- Joins a sloping operator's box to the top of an upright, 60 mm square slotted post.
- Datum: the top edge of the post's front face.
- Post: two slots in the front face, 30 mm apart, open at the top, for M6 slot nuts.
- Box: its flat back leans at 58° to the floor, over the post. Four 5.5 mm holes in it for M5, 36 mm across and 60 mm up the slope. The lower pair lies 10 mm behind the post's front face and 41 mm above its top.
- The box is open while it is being mounted, so screws can come from inside it.
- Load: 3 kg of box, and a 60 N push on its face up to 120 mm up the slope from the post's front and up to 116 mm to one side.
- Indoors, dusty; 60 a year.

One surface is upright and the other leans at 58°, so a strip with a single 32° bend joins them. It is S235, 6 mm thick and 60 mm wide like the post, laser cut, bent and painted.

A push of 60 N at the box's upper edge bends it with 7.2 N m: 7,200 / 360 mm³ = 20 MPa. The same push 116 mm to one side twists it with about 10 MPa. Both leave room for someone leaning on the box.

The upper leg is 110 mm long and has four M5 threads, 30 and 90 mm from the knee. The screws come from inside the open box, so no nut has to be held behind the bracket. The lower leg is 90 mm long, with two 6.6 mm holes 70 mm from the knee for the slot nuts; they grip 54 mm below the post's top. Each leg runs 20 mm past its last holes.

CAD program (CadQuery, mm):

```python
"""Box bracket.

The origin is the knee, where the planes of the two outer faces meet: 6 mm in front of the post's front face and 16 mm above its top.
The upper leg lies flat toward -X with its box side down, at z = 0; the lower leg rises toward +X, with its post side up.
"""

import math
import cadquery as cq


def grid(dx, dy, x=0, y=0):
    """The corners of a rectangle dx by dy about (x, y)."""
    return [(x + a * dx / 2, y + b * dy / 2) for a in (-1, 1) for b in (-1, 1)]


def row(pitch, count, middle=0):
    return [middle + pitch * (k - (count - 1) / 2) for k in range(count)]


PROFILE = 60
SLOTS = row(30, 2)
ANGLE_T = 6
ANGLE_R = 6
BOX_TILT = 58
BOX_RISE = 25
BRACKET_LEGS, BRACKET_SCREW, BOX_SCREWS = (90, 110), 70, grid(36, 60, 0, 35)


def polar(r, degrees, about=(0, 0)):
    return about[0] + r * math.cos(math.radians(degrees)), about[1] + r * math.sin(math.radians(degrees))


bend = 90 - BOX_TILT
outer_r = ANGLE_R + ANGLE_T
back = outer_r * math.tan(math.radians(bend / 2))
centre = (-back, outer_r)
tip = polar(BRACKET_LEGS[0], bend)

(x, z), (a, c) = polar(BRACKET_SCREW, bend), polar(1, 180 - BOX_TILT)

# Bent sheet whose section lies in XZ
piece = (
    cq.Workplane("XZ")
    .moveTo(-BRACKET_LEGS[1], 0)
    .lineTo(-back, 0)
    .threePointArc(polar(outer_r, bend / 2 - 90, centre), polar(outer_r, bend - 90, centre))
    .lineTo(*tip)
    .lineTo(*polar(ANGLE_T, bend + 90, tip))
    .lineTo(*polar(ANGLE_R, bend - 90, centre))
    .threePointArc(polar(ANGLE_R, bend / 2 - 90, centre), (-back, ANGLE_T))
    .lineTo(-BRACKET_LEGS[1], ANGLE_T)
    .close()
    .extrude(PROFILE / 2, both=True)
)

box_holes = (
    cq.Workplane("XY")
    .pushPoints([(-BOX_RISE - up, across) for across, up in BOX_SCREWS])
    .circle(5 / 2)
    .extrude(ANGLE_T)
)

post_holes = (
    cq.Workplane(cq.Plane(origin=(x, 0, z), xDir=(0, 1, 0), normal=(a, 0, c)))
    .pushPoints([(y, 0) for y in SLOTS])
    .circle(6.6 / 2)
    .extrude(ANGLE_T)
)

result = piece.cut(box_holes).cut(post_holes)
```
